A robot arm that plays a board game stands on the hall floor and needs its foot raised. This part goes between floor and foot.

- Mounting face 60 mm above the floor, flat, with nothing standing above it but two pins.
- The arm's foot is 162 mm square at its corners, and the housing above may overhang. It is held by four M8 screws on a 135 mm square, which reach 17.4 mm below the face.
- Two 6 mm pins, 16 mm long, stand 5.5 mm out of the face, 70 mm to each side of the centre.
- Held to the floor by four M10 anchor bolts with heads 16 mm across and 10 mm high; their places are free.
- Loads: 32 kg of arm and payload, a tilting moment of 350 N m at the floor, and 178 N m about the upright axis.
- Indoors, in view of an audience.
- Five a year.

At five a year no tool pays, so the riser is milled from 6061-T6 plate and anodised black. It is a solid block, 162 mm square like the foot and 60 mm high, weighing about 4 kg. Solid metal gives the M8 screws blind threads 20 mm deep wherever they fall, and the pins reamed holes 11 mm deep.

The anchors must lie inside the foot's outline and under its face. I put them on a 120 mm circle, on the diagonals inside the M8 threads, in 11 mm holes. Counterbores 18 mm wide and 12 mm deep sink the heads 2 mm below the face. When the arm tilts the block about one edge, the two far anchors are 123 mm away: 350 N m / (2 × 0.123 m) is about 1,420 N each, even without help from the near pair or the weight. The corners are rounded to 12 mm.

CAD program (CadQuery, mm):

```python
"""Riser."""

import cadquery as cq

RISER_H = 60
PITCH = {3: 0.5, 4: 0.7, 5: 0.8, 8: 1.25, 10: 1.0, 16: 1.5}

FOOT = 162
FOOT_HOLES, FOOT_PINS = 135, [(0, 70), (0, -70)]
FOOT_PIN_D = 6

riser = (
    cq.Workplane("XY")
    .box(FOOT, FOOT, RISER_H, centered=(True, True, False))
    .edges("|Z")
    .fillet(12)
)

# foot bolts
d, depth = 8, 20
pitch = PITCH[d]
core, deeper = round(d - pitch, 1), depth + 2 * pitch  # the tap drill goes two pitches deeper than the thread
riser = (
    riser.faces(">Z").workplane(origin=(0, 0, 0))
    .rarray(FOOT_HOLES, FOOT_HOLES, 2, 2)
    .hole(d, depth)
    .faces(">Z").workplane(origin=(0, 0, 0))
    .rarray(FOOT_HOLES, FOOT_HOLES, 2, 2)
    .hole(core, deeper)
)

# locating pins
riser = (
    riser.faces(">Z").workplane(origin=(0, 0, 0))
    .pushPoints(FOOT_PINS)
    .hole(FOOT_PIN_D, 11)
)

# floor anchors and their heads
riser = (
    riser.faces(">Z").workplane(origin=(0, 0, 0))
    .polarArray(120 / 2, 45, 360, 4)
    .cboreHole(11, 18, 12)
)

result = riser
```
